An owner plugs the battery into the tail of a quadcopter many times a week. This part holds the socket there. Measure from the midpoint between two upright 5 mm posts, 20 mm apart, at the height where the part's underside rests; y points rearward.

1. Sit on the posts, in the 15 mm between an antenna holder below and the top plate above. The top plate ends at y = 8.
2. Hold an XT60 panel socket: body 16 x 8.2 mm, rear flange 27 x 8.6 x 3 mm with two M2 threads 21 mm apart. The socket reaches 15.5 mm behind the panel's face.
3. Point it rearward and 35 degrees up, parallel to an antenna that runs below it.
4. Take the push and pull of the plug, and give in a crash.
5. Leave a way forward for two 4.5 mm leads.

The plug's pull is the load that comes every day, so the socket's flange sits behind a 3 mm panel and bears on it when the plug is drawn. Two M2 screws through the panel hold it when the plug goes in.

The panel leans at 35 degrees, 16 mm behind the posts. Its opening is about 16.7 mm wide at the bottom and runs out through the underside, so the socket slides in from below before the holder goes onto the aircraft. The room behind is 27.8 mm wide, enough for the flange, and open in front and below for the leads.

TPU lets the tail flex in a crash. It also does the fastening: sleeves with 4.8 mm bores stretch over the 5 mm posts, and the plate above keeps them from riding up. A 2.6 mm deck under that plate ties the sleeves to the panel.

It is moulded, hollowed from below so that the walls stay thin, with 1 degree of draft on the sides and 3 degrees on the front and rear faces.

CAD program (build123d, mm):

```python
"""Socket holder."""

import functools
import math
from build123d import *

LONG_POST = 35
M2_CLEAR = 2.2
TAIL_POST = (10, 98.3)


def both(points):
    """The points and their images across the centre line."""
    return [(side * x, y) for x, y in points for side in (1, -1)]


def across(half):
    """A whole outline from its +x half; corners are (x, y, radius)."""
    return half + [(-x, y, r) for x, y, r in reversed(half) if x]


def turned(x, y, angle):
    c, s = math.cos(math.radians(angle)), math.sin(math.radians(angle))
    return x * c - y * s, x * s + y * c


RAKE, DRAFT, SHUT_DRAFT = 35, 1, 3
SLEEVE_D, SLEEVE_BORE, MOUNT_H = 8.4, 4.8, 20
HOLDER_H = LONG_POST - MOUNT_H
PANEL_T = 3
SOCKET_AT = (16.2, 11)
XT60_W = 16
XT60_H = 8.2
XT60_SCREWS = 21
HOLDER_PLAN = across([(14, -5.2, 0), (16.8, -2.2, 0), (16.8, 9.2, 0), (15.7, 10.4, 0), (15.7, 18.6, 0), (14, 21, 0)])
HOLDER_ROOM_W, HOLDER_NOTCH_W, HOLDER_DECK_T = 27.8, 10.4, 2.6
UP = (Align.CENTER, Align.CENTER, Align.MIN)


def outline(corners, plane=Plane.XY):
    """The face inside corners (x, y, radius)."""
    with BuildSketch(plane) as sketch:
        with BuildLine():
            FilletPolyline([c[:2] for c in corners], radius=[c[2] if len(c) > 2 else 0 for c in corners], close=True)
        make_face()
    face = sketch.sketch.face()
    return face if face.normal_at().dot(plane.z_dir) > 0 else -face


def raked(origin, out, up):
    """(y, z) of a point that lies out along the tail's rake and up across it."""
    y, z = turned(out, up, RAKE)
    return origin[0] + y, origin[1] + z


def rake_plane(origin):
    return Plane((0, *origin), x_dir=(-1, 0, 0), z_dir=(0, *turned(1, 0, RAKE)))


def lean(height, angle=DRAFT):
    return height * math.tan(math.radians(angle))


HOOD_UP, HOOD_IN, HOOD_REACH, PANEL_DOWN, PANEL_UP = 7.7, 4.7, -8, -7, 6


def drafted_bar(width, y0, y1, z0, z1, narrowing=1):
    """A bar along y, width wide at z0, whose sides lean in (1) or out (-1) toward z1."""
    with BuildPart() as bar:
        extrude(outline(across([(width / 2, z0, 0), (width / 2 - narrowing * lean(z1 - z0), z1, 0)]), Plane.XZ.offset(-y1)), y1 - y0)
    return bar.part


def side_profile(points, width):
    with BuildPart() as bar:
        extrude(outline(points, Plane.YZ), width / 2, both=True)
    return bar.part


@functools.cache
def socket_holder_body():
    """The holder's outside, before it is hollowed from below."""
    at = functools.partial(raked, SOCKET_AT)
    brow, foot, lip = at(0, PANEL_UP), at(0, PANEL_DOWN), at(HOOD_REACH, HOOD_UP)
    on_hood = lambda z: (lip[0] + (z - lip[1]) / math.tan(math.radians(RAKE)), z)
    front, under = HOLDER_PLAN[0][1] + 0.1, HOLDER_H - HOLDER_DECK_T
    with BuildPart() as body:
        extrude(outline(HOLDER_PLAN), HOLDER_H + 2, taper=DRAFT)
        add(side_profile([(front, 0), (front + lean(HOLDER_H, SHUT_DRAFT), HOLDER_H), on_hood(HOLDER_H), on_hood(brow[1]), brow, foot,
                          (foot[0] + lean(foot[1], SHUT_DRAFT), 0)], 40), mode=Mode.INTERSECT)
        notch = side_profile([(-10, under), on_hood(under), on_hood(HOLDER_H + 2), (-10, HOLDER_H + 2)], 40)
        add(notch & drafted_bar(HOLDER_NOTCH_W, -10, 20, under, HOLDER_H + 2, -1), mode=Mode.SUBTRACT)
    return body.part


def socket_screw_holes():
    with BuildPart() as pins:
        with BuildSketch(rake_plane(SOCKET_AT).offset(-PANEL_T)):
            with Locations(*both([(XT60_SCREWS / 2, 0)])):
                Circle(M2_CLEAR / 2)
        extrude(amount=PANEL_T)
    return pins.part


at = functools.partial(raked, SOCKET_AT)
under, heel = HOLDER_H - HOLDER_DECK_T, at(HOOD_REACH, HOOD_IN)
with BuildPart() as holder:
    add(socket_holder_body())
    room = side_profile([(-10, 0), (-10, under), (heel[0] - lean(under - heel[1], RAKE), under), heel, at(-PANEL_T, HOOD_IN), at(-PANEL_T, PANEL_DOWN),
                         at(2, PANEL_DOWN), (25, 0)], 40)
    add(room & drafted_bar(HOLDER_ROOM_W, -10, 25, 0, HOLDER_H), mode=Mode.SUBTRACT)
    slot = side_profile([at(-PANEL_T - 1, XT60_H / 2 + 0.1), at(1, XT60_H / 2 + 0.1), at(1, PANEL_DOWN - 1), at(-PANEL_T - 1, PANEL_DOWN - 1)], 40)
    add(slot & drafted_bar(XT60_W + 0.7, 0, 25, 0, HOLDER_H + 2), mode=Mode.SUBTRACT)
    with Locations(*both([(TAIL_POST[0], 0)])):
        Cone(SLEEVE_D / 2 - lean(under), SLEEVE_D / 2, under, align=UP)
        Hole(SLEEVE_BORE / 2)
    add(socket_screw_holes(), mode=Mode.SUBTRACT)

result = holder.part
```
